- Needed: 3,000 a year of a spacer between a valve's stop ring and its stator, 13.5 mm apart and both 40 mm round. It surrounds the high-pressure seal and must let any leak out.
- Datum: the stop ring's rear face. Angles run anticlockwise from the front; 244° is the lowest point.
- Inside, fixed parts are 18 mm across. A turning flange of 19.4 mm lies 0.8 to 1.5 mm behind the datum.
- A lip seal, 18 to 23 mm across, ends flush with the datum. It must be held there, and leaks kept from it.
- On 15.5 mm radius: M4 screws pass at 30°, 150° and 270°; 3 mm dowels enter 3.5 mm from the front at 90° and 330°; 2.5 mm pins locate the stator at 90° and 210°.
- A side plug with a 5.03 mm stem and 9.5 mm head sits at 3°, 6.5 mm behind the datum.
- Seal friction puts up to 1.2 N m on the stator.
- Leaks are water, alcohols or acetonitrile, at 4 to 80 °C.

Two neighbours set the bore. At 20 mm it clears the turning flange by 0.3 mm all round, and it leaves a shoulder 1.5 mm wide behind the lip seal, which holds that seal in.

A leak has three ways out. Two notches, 2 mm wide and 0.8 mm deep, cross the front face next to the lip seal, so liquid can leave before it builds up there. One is at 244°, the lowest point. A slot 1 mm deep crosses the rear face over 60°, in the space between the screws at 270° and 30°.

The stator's pins are pressed into 2.48 mm holes. Standing 120° apart, they let the stator fit one way only. They are 26.8 mm from each other, so each takes 1,200 / 26.8 = 45 N from seal friction. The screw holes are 4.5 mm, so the screws only clamp.

A flat seat of 9.7 mm takes the plug's head. The ring is turned from 316 stainless, because leaking solvent runs over it, then milled, drilled and reamed.

The model, in build123d:

```python
"""Stator ring."""

from math import cos, radians, sin
from build123d import *

CLOCK = 26
EDGE = 0.3
VALVE_D = 40
STATOR_RING_L = 13.5
BOLT_R = 15.5
SCREW_ANGLES = (30, 150, 270)
SCREW_HOLE_D = 4.5
DOWEL_ANGLES = (90, 330)
DOWEL_D = 3
DOWEL_SEAT = 4.5
STATOR_PIN_ANGLES = (90, 210)
PIN_D = 2.5
STATOR_PIN_SEAT = 3.5
DOWEL_PLAY = 0.03
PIN_ROOM = 0.5  # under a pressed pin; leave it unreamed, so that the pin stops there. It is drawn at the reamed size, without the step
RING_BORE_D = 20
WEEP_ANGLE, WEEP_SPAN, WEEP_DEPTH = -16, 60, 1
VENT_ANGLE, VENT_W, VENT_DEPTH = -18, 2, 0.8
DRAIN_ANGLE = 270 - CLOCK  # a second such notch, at the lowest point
PLUG_SEAT_R = 18.8
PLUG_AT = 6.5
PLUG_ANGLE = 3
PLUG_HOLE_D, PLUG_STEM_L, PLUG_SEAT_D = 5, 5, 9.7
TIGHT = 0.02
UP = (Align.CENTER, Align.CENTER, Align.MIN)
DOWN = (Align.CENTER, Align.CENTER, Align.MAX)


def polar(radius, angle):
    return radius * cos(radians(angle)), radius * sin(radians(angle))


def around(radius, angles, z=0):
    return [Pos(*polar(radius, angle), z) for angle in angles]


def radial(radius, angle, z):
    """A place whose z points away from the valve's axis."""
    return Rot(0, 0, angle) * Pos(radius, 0, z) * Rot(0, 90, 0)


def rims(part, diameter):
    return part.edges().filter_by(GeomType.CIRCLE).filter_by(lambda edge: abs(2 * edge.radius - diameter) < 1e-4)


def ring(outside, bore, length, edge=0):
    with BuildPart() as part:
        Cylinder(outside / 2, length, align=DOWN)
        Hole(bore / 2)
        if edge:
            chamfer(rims(part, outside), edge)
    return part.part


with BuildPart() as spacer:
    add(ring(VALVE_D, RING_BORE_D, STATOR_RING_L, EDGE))
    with Locations(around(BOLT_R, SCREW_ANGLES)):
        Hole(SCREW_HOLE_D / 2)
    with Locations(around(BOLT_R, DOWEL_ANGLES)):
        Hole((DOWEL_D + DOWEL_PLAY) / 2, DOWEL_SEAT)
    with Locations(around(BOLT_R, STATOR_PIN_ANGLES, -STATOR_RING_L)):
        Hole((PIN_D - TIGHT) / 2, STATOR_PIN_SEAT + PIN_ROOM)
    with BuildSketch(Plane.XY.offset(-STATOR_RING_L)):  # weep slot, between two screws
        Polygon((0, 0), *[polar(VALVE_D, WEEP_ANGLE + side * WEEP_SPAN / 2) for side in (-1, 1)], align=None)
    extrude(amount=WEEP_DEPTH, mode=Mode.SUBTRACT)
    with Locations([Rot(0, 0, angle) * Pos(VALVE_D / 2, 0, 0) for angle in (VENT_ANGLE, DRAIN_ANGLE)]):  # a leak leaves before the lip seal
        Box(VALVE_D, VENT_W, VENT_DEPTH, align=DOWN, mode=Mode.SUBTRACT)
    with Locations(radial(PLUG_SEAT_R, PLUG_ANGLE, -PLUG_AT)):
        Cylinder(PLUG_SEAT_D / 2, PLUG_STEM_L, align=UP, mode=Mode.SUBTRACT)
        Hole(PLUG_HOLE_D / 2, PLUG_SEAT_R)

result = spacer.part
```
